All wiring between a spraying robot and its cabinet passes through this panel, which closes an opening in the back of the robot's base. 300 are needed a year.

Datum: middle of the opening, x across, y up.

- Base: opening 178 × 96 mm in a flat pad 214 mm wide that reaches 66 mm above the datum and 86 mm below it, with M5 threads at x = −96, 0, 96 and y = ±56. A gasket lies between.
- Power socket: window 35 × 86 mm, M4 screws at 32 × 103 mm.
- Signal socket: window 35 × 65 mm, M4 screws at 32 × 83 mm.
- Open levers reach 29 mm to each side of a socket's middle; leave 10 mm between them for fingers.
- Outside: a cell holder with two M3 screws 66 mm apart, under a 46 × 104 mm cover with two M4 screws 92 mm apart. Its lead passes inside.
- Inside: a circuit board on four standoffs, 21 × 75 mm apart, and a harness post with an M6 stud 11 mm long.
- Paint mist outside; plugs are pushed and pulled by hand.

Three things share the width: two sockets and the cells. I put the power socket at x = −60 and the signal socket at x = 10, which leaves 12 mm between their open levers. The cell holder goes at x = 69, so its cover stands 7 mm clear of the next lever. The board sits behind it at x = 72.

The harness post takes the 35 mm web between the windows, at x = −25. As supplied, its stud stands 7 mm out of the plate on the outside, a bare thread between the levers where hands work. So I have it cut to 4 mm and deburred before it is fitted, and it ends flush. It loses no hold by this, as the 7 mm cut off never sat in the plate.

The plate is 4 mm mild steel, 210 × 128 mm. That thickness gives an M4 thread nearly six turns and the M6 stud four, so no nuts are needed behind the panel. The standoffs clinch into plain 4.2 mm holes, and a 5 mm hole takes the cell lead's grommet.

A laser cuts the outline, the windows and the six 5.5 mm fixing holes. The small holes are drilled in a jig, and the threaded ones tapped. Zinc plating protects the cut edges and threads.

CAD program (build123d, mm):

```python
"""Connector panel. Its outside face is z = 0 and z points into the base, so x runs to the left as seen from outside."""

import math
from functools import cache
from typing import NamedTuple
from build123d import *

X, Y, Z, O = Vector(1, 0, 0), Vector(0, 1, 0), Vector(0, 0, 1), Vector(0, 0, 0)
J4_Z = 130
GASKET_GAP = 0.8
PITCH = {3: 0.5, 4: 0.7, 5: 0.8, 6: 1, 8: 1.25, 10: 1.5, 12: 1.75, 16: 2}
TAP_DRILL = {3: 2.5, 4: 3.3, 5: 4.2, 6: 5, 8: 6.8, 10: 8.5, 12: 10.2, 16: 14}
CLEARANCE = {3: 3.4, 4: 4.5, 5: 5.5, 6: 6.6, 8: 9, 10: 11, 16: 18}
COUNTERBORE = {3: 6, 4: 8, 5: 9.5, 6: 11, 8: 15, 10: 18}
CAP_HEAD = {3: (5.5, 2.5), 4: (7, 3), 5: (8.5, 4), 6: (10, 5), 8: (13, 6), 10: (16, 8), 12: (18, 10), 16: (24, 14)}  # head, key
BUTTON_HEAD = {3: (5.7, 1.65, 2), 4: (7.6, 2.2, 2.5), 5: (9.5, 2.75, 3)}  # head, height, key
CAPTIVE_WASHER = (9, 0.8)  # across, thick: under the head of an M4 cap screw to ISO 10644


def frame(at, way, x=None):
    way = Vector(way)
    across = x or (Y if abs(way.normalized().X) > 0.9 else X)
    return Plane(at, across - way * across.dot(way) / way.dot(way), way)


def grid(xs, ys, zs):
    return [Vector(x, y, z) for x in xs for y in ys for z in zs]


def band(circles, grow=0):
    """The outline wrapped anticlockwise round circles (x, y, r); a negative r is a hollow bend."""
    rounds = [(Vector(x, y), r + grow) for x, y, r in circles]
    runs = []
    for (a, ra), (b, rb) in zip(rounds, rounds[1:] + rounds[:1]):
        out = (b - a).normalized().rotate(Axis.Z, -math.degrees(math.acos((ra - rb) / (b - a).length)))
        runs.append((a + out * ra, b + out * rb))
    edges = []
    for (p, q), (after, _) in zip(runs, runs[1:] + runs[:1]):
        edges += [Edge.make_line(p, q), Edge.make_tangent_arc(q, q - p, after)]
    return Face(Wire(edges))


def rod(at, way, d, length):
    return Solid.make_cylinder(d / 2, length, frame(at, way))


def spun(at, way, points, r=0):
    """A solid of revolution through points (radius, height), from the axis and back to it."""
    face = Face(Wire.make_polygon([(0, 0, points[0][1]), *((a, 0, h) for a, h in points), (0, 0, points[-1][1])]))
    if r:
        face = face.fillet_2d(r, [v for v in face.vertices() if v.X > 0])
    return Solid.revolve(face, 360, Axis.Z).moved(frame(at, way).location)


class Round(NamedTuple):
    """A turned shape: steps (diameter, from, to) up the z axis, with its edges broken; a cone (across, along) may take the place of the first or the last outer one."""
    outside: list
    inside: list = ()
    edge: float = 0.5
    cone: tuple = ()
    top_cone: tuple = ()
    grooves: list = ()

    def contour(self, inner=False):
        steps, way, points = (self.inside, -1, []) if inner else (self.outside, 1, [])
        for k, (d, a, b) in enumerate(steps):
            for z, up, n in ((a, 1, k - 1), (b, -1, k + 1)):
                if 0 <= n < len(steps):
                    rise = way * (d - steps[n][0]) / 2
                else:
                    rise = 0 if inner and z not in self.ends else 9
                c = min(self.edge, rise / 2, (b - a) / 3)
                cone = {-1: self.cone, len(steps): self.top_cone}.get(n)
                across, along = cone if cone and not inner else (c, c)
                points += [(d / 2 - way * across, z), (d / 2, z + up * along)][::up] if c >= 0.2 else [(d / 2, z)]
        return points

    @property
    def ends(self):
        return self.outside[0][1], self.outside[-1][2]

    def section(self):
        inner, (low, high) = self.contour(True), self.ends
        if not inner:
            inner = [(0, low), (0, high)]
        if inner[0][1] > low:
            inner = [(0, low), (0, inner[0][1]), *inner]
        if inner[-1][1] < high:
            inner = [*inner, (0, inner[-1][1]), (0, high)]
        face = Face(Wire.make_polygon([(r, 0, z) for r, z in self.contour() + inner[::-1]]))
        return face - [groove.section() for groove in self.grooves] if self.grooves else face


class Pocket(NamedTuple):
    """A pocket whose outline is wrapped round circles of the plane, which lies at its mouth."""
    plane: Plane
    way: Vector
    circles: list
    depth: float

    def outline(self, grow=0):
        return self.plane * band(self.circles, grow)

    def solids(self):
        return [Solid.extrude(self.outline(), -self.way * self.depth)]


class Holes(NamedTuple):
    """Holes from their mouths. end: point, flat or through. tap: the thread's size, to the depth given as thread."""
    at: list
    way: Vector
    d: float
    depth: float
    end: str = "through"
    tap: int = 0
    thread: float = 0
    pitch: float = 0
    reamed: bool = False

    def from_behind(self):
        return self._replace(at=[Vector(p) - self.way * self.depth for p in self.at], way=-self.way)

    def solids(self):
        r = self.d / 2
        steps = [(r, -self.depth), (r, 0)]
        if self.tap:
            core = [(r, -self.depth), (r, -self.thread)] if self.thread < self.depth else []
            steps = [*core, (self.tap / 2, -self.thread), (self.tap / 2, 0)]
        if self.end == "point":
            steps = [(0.01, -self.depth - 0.6 * r), *steps]
        return [spun(p, self.way, steps) for p in self.at]


class Bolts(NamedTuple):
    """Screws across a joint face: at lies on it, way points to the heads, grip is what they clamp."""
    at: list
    way: Vector
    size: int
    length: float
    grip: float
    kind: str = "ISO4762"

    def on(self, place):
        return self._replace(at=[(place * Pos(p)).position for p in self.at], way=(place * Pos(self.way)).position - place.position)

    def lifted(self, height):
        return [Vector(p) + self.way * height for p in self.at]

    def tapped(self, through=0, under=0):
        pitch = PITCH[self.size]
        thread = through or math.ceil(self.length - self.grip + 1.5 * pitch)
        depth = through or math.ceil(thread + 2 * pitch)
        return Holes(self.lifted(-under), self.way, TAP_DRILL[self.size], depth, "through" if through else "point", self.size, thread, pitch)

    def clear(self, from_face=False, over=0):
        if from_face:
            return Holes(self.lifted(over), -self.way, CLEARANCE[self.size], self.grip - over)
        return Holes(self.lifted(self.grip), self.way, CLEARANCE[self.size], self.grip - over)

    def sunk(self, depth, d=0):
        return Holes(self.lifted(self.grip + depth), self.way, d or COUNTERBORE[self.size], depth, "flat")

    def scallops(self, plane, centre, width, depth):
        """Grooves for the heads, open away from the centre."""
        spots = [plane.to_local_coords(Vector(p)) for p in self.at]
        outs = [p + Vector(p.X - centre[0], p.Y - centre[1]).normalized() * width for p in spots]
        mouth = plane.offset(plane.to_local_coords(self.lifted(self.grip + depth)[0]).Z)
        return [Pocket(mouth, self.way, [(p.X, p.Y, width / 2), (q.X, q.Y, width / 2)], depth) for p, q in zip(spots, outs)]

    def screws(self):
        screw = make_screw(self.kind, self.size, self.length)
        return [frame(p, self.way).location * screw for p in self.lifted(self.grip)]


def cut(*features):
    """Takes machined features off the part that is being built."""
    if features:
        add([solid for feature in features for solid in feature.solids()], clean=False, mode=Mode.SUBTRACT)


PANEL_X = -222
PANEL_HALF = 105
PANEL_LOW = 22
PANEL_HIGH = 150
PANEL_T = 4
PANEL_Z = (PANEL_LOW + PANEL_HIGH) / 2
PANEL_BOLTS = Bolts(grid([PANEL_X], (-96, 0, 96), (PANEL_LOW + 8, PANEL_HIGH - 8)), -X, 5, 12, PANEL_T + GASKET_GAP)
SOCKET_WINDOW_W = 35
SOCKET_T = 4


class Socket(NamedTuple):
    """A bulkhead housing: its place on the panel, the length of its window, and the pitch of its screws."""
    x: float
    window: float
    pitch: float

    def bolts(self):
        return Bolts(grid((-16, 16), (-self.pitch / 2, self.pitch / 2), [0]), -Z, 4, 8, SOCKET_T)


POWER_SOCKET, SIGNAL_SOCKET = Socket(-60, 86, 103), Socket(10, 65, 83)  # sizes 16B and 10B, with 12 between their levers
SOCKET_SCREWS = POWER_SOCKET.bolts()._replace(at=[p + X * socket.x for socket in (POWER_SOCKET, SIGNAL_SOCKET) for p in socket.bolts().at])
BOARD_X = 72
BOARD = (30, 84, 1.6)
BOARD_BOLTS = Bolts(grid((-10.5, 10.5), (-37.5, 37.5), [0]), Z, 3, 6, BOARD[2])
HOLDER_X = 69
HOLDER_PLACE = frame(X * HOLDER_X, -Z).location
HOLDER_BOLTS = Bolts(grid([0], (-33, 33), [0]), Z, 3, 6, 3)
BATTERY_COVER_H = 20
BATTERY_BOLTS = Bolts(grid([0], (-46, 46), [0]), Z, 4, 25, BATTERY_COVER_H + GASKET_GAP)
GROMMET_AT, GROMMET = Vector(54.5, 35.5), Round([(8, -1.5, 0), (5, 0, PANEL_T), (8, PANEL_T, PANEL_T + 1.5)], [(2.5, -1.5, PANEL_T + 1.5)], 0.3)
SHELF_Z = 310
WRIST_X = 462
TIE_POST_STUD = Bolts([O], Z, 6, 11, 0)  # as supplied; the panel's is cut to 4 before it is fitted, flush with the outside
HARNESS_X = (POWER_SOCKET.x + SIGNAL_SOCKET.x) / 2
WRIST_POST, POST_OFFSET = X * (WRIST_X + 5), 12  # for posts elsewhere on the robot
TIE_POSTS = [Pos(HARNESS_X, -21, PANEL_T), Pos(28, -50, SHELF_Z), frame(Y * (J4_Z + POST_OFFSET), -Z).location, frame(WRIST_POST, -X).location]  # the panel's post comes first; the others stand elsewhere on the robot
PANEL_HOLES = [SOCKET_SCREWS.tapped(PANEL_T), HOLDER_BOLTS.on(HOLDER_PLACE).tapped(PANEL_T), BATTERY_BOLTS.on(HOLDER_PLACE).tapped(PANEL_T),
               TIE_POST_STUD.on(TIE_POSTS[0]).tapped(PANEL_T).from_behind(), Holes(BOARD_BOLTS.on(Pos(BOARD_X, 0)).at, -Z, 4.2, PANEL_T),
               Holes([GROMMET_AT], -Z, GROMMET.outside[1][0], PANEL_T)]


def panel_outline():
    with BuildSketch() as sketch:
        RectangleRounded(2 * PANEL_HALF, PANEL_HIGH - PANEL_LOW, 6)
        with Locations(*[(p.Y, p.Z - PANEL_Z) for p in PANEL_BOLTS.at]):
            Circle(CLEARANCE[PANEL_BOLTS.size] / 2, mode=Mode.SUBTRACT)
    return sketch.sketch


def hexagon(across, z, depth):
    points = [Vector(across / math.sqrt(3), 0, z).rotate(Axis.Z, 60 * k) for k in range(6)]
    return Solid.extrude(Face(Wire.make_polygon(points)), -Z * depth)


@cache
def make_screw(kind, size, length):
    r, tip = size / 2, min(0.12 * size, 0.6)
    if kind in ("ISO4762", "ISO10644"):
        (head, key), top = CAP_HEAD[size], size
        crown = [(r, 0), (head / 2, 0), (head / 2, 0.9 * top), (head / 2 - 0.1 * top, top)]
    elif kind == "ISO7380":
        head, top, key = BUTTON_HEAD[size]
        crown = [(r, 0), (head / 2, 0), (head / 2, 0.15 * top), (0.45 * head, 0.4 * top), (0.21 * head, top)]
    else:
        top, key, crown = 0, size / 2, [(r, 0)]
    with BuildPart() as part:
        add(spun(O, Z, [(r - tip, -length), (r, tip - length), *crown]))
        add(hexagon(key, top, 0.55 * (top or size * 0.8)), mode=Mode.SUBTRACT)
        if kind == "ISO10644":
            add(rod(O, -Z, *CAPTIVE_WASHER))
    return part.part


with BuildPart() as part:
    with BuildSketch():
        add(panel_outline())
        for socket in (POWER_SOCKET, SIGNAL_SOCKET):
            with Locations((socket.x, 0)):
                RectangleRounded(SOCKET_WINDOW_W, socket.window, 3, mode=Mode.SUBTRACT)
    extrude(amount=PANEL_T)
    cut(*PANEL_HOLES)

result = part.part
```
